Design the shelf that carries both drive gearmotors behind a tracked robot's welded aluminium frame. Datum: middle of the front edge, underside.

- Frame: the front edge joins the rear face of a 50 mm square cross tube, undersides level. Its end plates, 154 to 160 mm out, can take load.
- Gearmotors: four M8 bolts each from below, 29 and 105 mm behind the datum, 94 and 128 mm out. Each foot covers 83 to 145 mm out.
- Payload posts, 20 mm diameter: 107 mm behind, 64 mm each side.
- Box support, 12 mm diameter: 56 mm behind, 26.5 mm left.

Each track pulls its motor forward with 800 N, 69 mm above the foot's seat, with 54 N m of torque. Alternatively, a kerb lifts one wheel with 1,870 N, 67 mm behind and 254 mm out, or one payload post carries 1,110 N. Muddy; 10 a year.

Each motor bends the shelf's root by about 54 N m from track pull and 54 N m of torque, 216 N m for both. A flat 6 mm plate would see 113 MPa; 5052 keeps roughly 90 beside a weld. Side flanges 47 mm deep at the root raise the section to about 7,400 mm³, and the stress falls to 29 MPa. A kerb landing puts 164 N m on one half, or 44 MPa; a payload post asks less.

The flanges are 6 mm thick and stand 154 to 160 mm out, directly behind the tube's end plates. They taper to 36 mm at the rear, where the moment is small. A third flange stiffens the free rear edge.

Laser-cut and bent 5052 sheet needs no tooling and takes the 9 mm inside radius. The bends start at 145 mm, where the motor foot ends. The rear flange is narrower, which keeps the corners open.

The model, in CadQuery:

```python
"""Motor cradle."""

import cadquery as cq

WHEELBASE = 634
DRIVE_X = -WHEELBASE / 2
TUBE = 50
FRAME_HALF = 160
REAR_X = -225
BOSS_HOLE = 20.2
CRADLE_BOSSES = [(-107, -64), (-107, 64)]
CRUSH_HOLE = 12.2
CRADLE_T, CRADLE_R, CRADLE_L, CRADLE_LIP_W, CRADLE_TAB = 6, 9, 122, 276, 7
CRADLE_X, CRADLE_ROOT, CRADLE_H = REAR_X - TUBE / 2, 47, 36  # the flanges are deepest at the weld
CLEAR = {3: 3.4, 4: 4.5, 6: 6.6, 8: 9}
MOTOR_Y = 120
FOOT_HOLES = [(x, y) for x in (-38, 38) for y in (-26, 8)]
BOX_X = -243
BOX_POST = (-63, 26.5)
CRADLE_POST = (BOX_X + BOX_POST[0] - CRADLE_X, BOX_POST[1])


def channel(plane, width, height, thickness, radius):
    """Section of a bent channel that stands on its web."""
    outer, inner = width / 2, width / 2 - thickness
    bend = radius + thickness
    return (
        cq.Workplane(plane)
        .moveTo(-outer, height)
        .lineTo(-outer, bend)
        .tangentArcPoint((bend, -bend))
        .lineTo(outer - bend, 0)
        .tangentArcPoint((bend, bend))
        .lineTo(outer, height)
        .lineTo(inner, height)
        .lineTo(inner, bend)
        .tangentArcPoint((-radius, -radius))
        .lineTo(radius - inner, thickness)
        .tangentArcPoint((-radius, radius))
        .lineTo(-inner, height)
        .close()
    )


def cradle_holes():
    return [(DRIVE_X + x - CRADLE_X, s * (MOTOR_Y + y)) for s in (-1, 1) for x, y in FOOT_HOLES]


# side view of the flanges, tapering away from the weld
flanges = (
    cq.Workplane("XZ")
    .polyline([(0, 0), (0, CRADLE_ROOT), (-CRADLE_L, CRADLE_H), (-CRADLE_L, 0)])
    .close()
    .extrude(2 * FRAME_HALF, both=True)
)

# end lip: one half of a channel across the cradle
lip = (
    channel("XZ", 2 * (CRADLE_L + CRADLE_TAB + CRADLE_R + CRADLE_T), CRADLE_H, CRADLE_T, CRADLE_R)
    .extrude(CRADLE_LIP_W / 2, both=True)
    .cut(cq.Workplane("YZ").rect(4 * FRAME_HALF, 4 * CRADLE_H).extrude(2 * CRADLE_L))
)

cradle = (
    channel("YZ", 2 * FRAME_HALF, CRADLE_ROOT, CRADLE_T, CRADLE_R)
    .extrude(-CRADLE_L)
    .intersect(flanges)
    .union(lip)
    .copyWorkplane(cq.Workplane("XY", origin=(0, 0, CRADLE_T)))
    .pushPoints(cradle_holes())
    .hole(CLEAR[8])
    .pushPoints([CRADLE_POST])
    .hole(CRUSH_HOLE)
    .pushPoints(CRADLE_BOSSES)
    .hole(BOSS_HOLE)
)

result = cradle
```
